This skin closes the back and the rear deck of a wheeled cabinet, indoors, where drinks get spilt. From the cabinet's middle at floor level (x right, y forward, z up), the back lies at y −445 from z 80 to 720, and the deck at z 720 runs forward to a pedestal whose rear face rises from y 92, leaning 27.5° forward. Side panels 636 mm apart are welded on. The back takes a monitor bezel 338 × 266 at x 0, z 466, held by four M4 threads at 240 × 300; a stop-button box 76 × 100 at x 237, z 578, held by four more at 44 × 124; a 22 mm button at x 239, z 465; and M5 handle screws at x ±246 and ±266, z 688. A frame of 40 mm steel tube lies against the back's top edge and under the deck's sides. The deck takes a mast foot's M6 bolts at 72 × 116 about x 263, y −365, three over the frame and the fourth, at x 227, y −307, over a gusset with an M6 thread. It also takes a scanner near x −260, y −400, with M4 screws at x −267.5, y −376.7 and x −239.6, y −373.7, and cables for both: the scanner's at x −252, y −391 and the mast's at x 267, y −395. Make 30 yearly.

Back and deck are one 2 mm DC01 sheet, laser cut and bent, so the cabinet's rear top edge has no seam for a spill to enter. It is 636 mm wide and fits between the side panels.

At its front the deck turns up 16 mm, at the pedestal's own 27.5° lean and just inside its rear face. This upstand keeps the long free edge straight while the pedestal's skin is welded on.

All openings are cut in the flat. The monitor's window is 339 × 267 mm, 0.5 mm clear all round, and the stop box has 0.3 mm. Eight Ø4 holes take pressed-in studs, so no screw heads show outside. The handle has Ø5.5 clearance holes, as its load belongs in the frame behind. The mast's four holes are Ø9, the size of an M6 rivet nut. Three take one, set through the skin and the frame's tube; the fourth only lets its bolt through to the gusset's thread. The scanner's two screws have Ø4.5 clearance holes. The scanner's cable has a Ø20 hole and the mast's a Ø10 hole, both for grommets.

CAD program (CadQuery, mm):

```python
"""Rear shell. Rear panel and deck. The upstand keeps the deck's edge straight while the hood, the pedestal's skin, is welded on."""

import math
import cadquery as cq

WIDTH = 640
LENGTH = 890
SKIRT = 80
DECK = 720
SKIN = 2
HALF_W, HALF_L = WIDTH / 2, LENGTH / 2
IN_W, IN_L = HALF_W - SKIN, HALF_L - SKIN
LEAN = 27.5
HOOD_REAR = 92
UPSTAND_Y, UPSTAND = HOOD_REAR + 4, 16  # the deck's edge, turned up inside the pedestal
SCREEN, SCREEN_Z, SCREEN_STUDS = (338, 266), 466, (240, 300)  # bezel of a 15 inch open-frame touch screen, whose panel is 326.5 x 253.5
RECESS = (76, 100)
RECESS_AT = (237, 578)
RECESS_STUDS = (44, 124)
POWER_AT, BUTTON_HOLE = (239, 465), 22.3  # IEC 60947-5-1 panel hole
BAR_Z = 688
BAR_PITCH = 512
BRACKET_PITCH = 20
SHEET_HOLE = {3: 3.4, 4: 4.5, 5: 5.5, 6: 6.6, 8: 9, 2: 2.4, 2.5: 2.9}  # ISO 273 clearance holes
RIVET_NUT = {4: (6, 12), 6: (9, 14)}
MAST_AT = (263, -365)
MAST_BOLTS = (72, 116)
SCANNER_BUSH = ((-252, -391), 20)
LAMP_BUSH = ((MAST_AT[0] + 4, MAST_AT[1] - 30), 10)
SCANNER_AT, SCANNER_YAW, SCANNER_SCREWS = (-260, -400), 6, ((-5, 24), (23, 24))


def corners(w, h, x=0, y=0):
    return [(x + a * w / 2, y + b * h / 2) for b in (-1, 1) for a in (-1, 1)]


def bends(*places):
    """Selects the edges across x that are nearest to two (y, z) places."""
    first, second = [cq.selectors.NearestToPointSelector((0, y, z)) for y, z in places]
    return first + second


def holes(body, plane, places, d):
    """Holes through the skin, down from the plane."""
    return body.copyWorkplane(plane).pushPoints(places).circle(d / 2).cutBlind(-SKIN)


def window(at, size, r):
    return rear.center(*at).rect(*size).extrude(-SKIN).edges("|Y").fillet(r)


REAR_STUDS = corners(*SCREEN_STUDS, 0, SCREEN_Z) + corners(*RECESS_STUDS, *RECESS_AT)
BRACKET_SCREWS = [
    (side * BAR_PITCH / 2 + x, BAR_Z) for side in (-1, 1) for x in (-BRACKET_PITCH / 2, BRACKET_PITCH / 2)
]

rear = cq.Workplane("XZ", origin=(0, -HALF_L, 0))
deck = cq.Workplane("XY", origin=(0, 0, DECK))
scanner = cq.Workplane("XY", origin=(*SCANNER_AT, DECK)).transformed(rotate=(0, 0, SCANNER_YAW))

# the bent sheet, as (y, z)
rise = math.radians(90 - LEAN)
tip = (UPSTAND_Y + UPSTAND * math.cos(rise), DECK + UPSTAND * math.sin(rise))
tip_back = (tip[0] + SKIN * math.sin(rise), tip[1] - SKIN * math.cos(rise))
rear_bend, rear_bend_back = (-HALF_L, DECK), (-IN_L, DECK - SKIN)
upstand_bend, upstand_bend_back = (UPSTAND_Y, DECK), (UPSTAND_Y + SKIN * math.tan(rise / 2), DECK - SKIN)

body = (
    cq.Workplane("YZ")
    .polyline([
        (-HALF_L, SKIRT), rear_bend, upstand_bend, tip,
        tip_back, upstand_bend_back, rear_bend_back, (-IN_L, SKIRT),
    ])
    .close()
    .extrude(IN_W, both=True)
)
body = body.edges("|X").edges(bends(rear_bend, upstand_bend_back)).fillet(2 * SKIN)
body = body.edges("|X").edges(bends(rear_bend_back, upstand_bend)).fillet(SKIN)

# rear panel
body = body.cut(window((0, SCREEN_Z), (SCREEN[0] + 1, SCREEN[1] + 1), 2))
body = body.cut(window(RECESS_AT, (RECESS[0] + 0.6, RECESS[1] + 0.6), 2))
body = holes(body, rear, [POWER_AT], BUTTON_HOLE)
body = holes(body, rear, REAR_STUDS, 4)
body = holes(body, rear, BRACKET_SCREWS, SHEET_HOLE[5])

# deck
body = holes(body, deck, corners(*MAST_BOLTS, *MAST_AT), RIVET_NUT[6][0])
body = holes(body, scanner, SCANNER_SCREWS, SHEET_HOLE[4])
for at, d in (LAMP_BUSH, SCANNER_BUSH):
    body = holes(body, deck, [at], d)

result = body
```
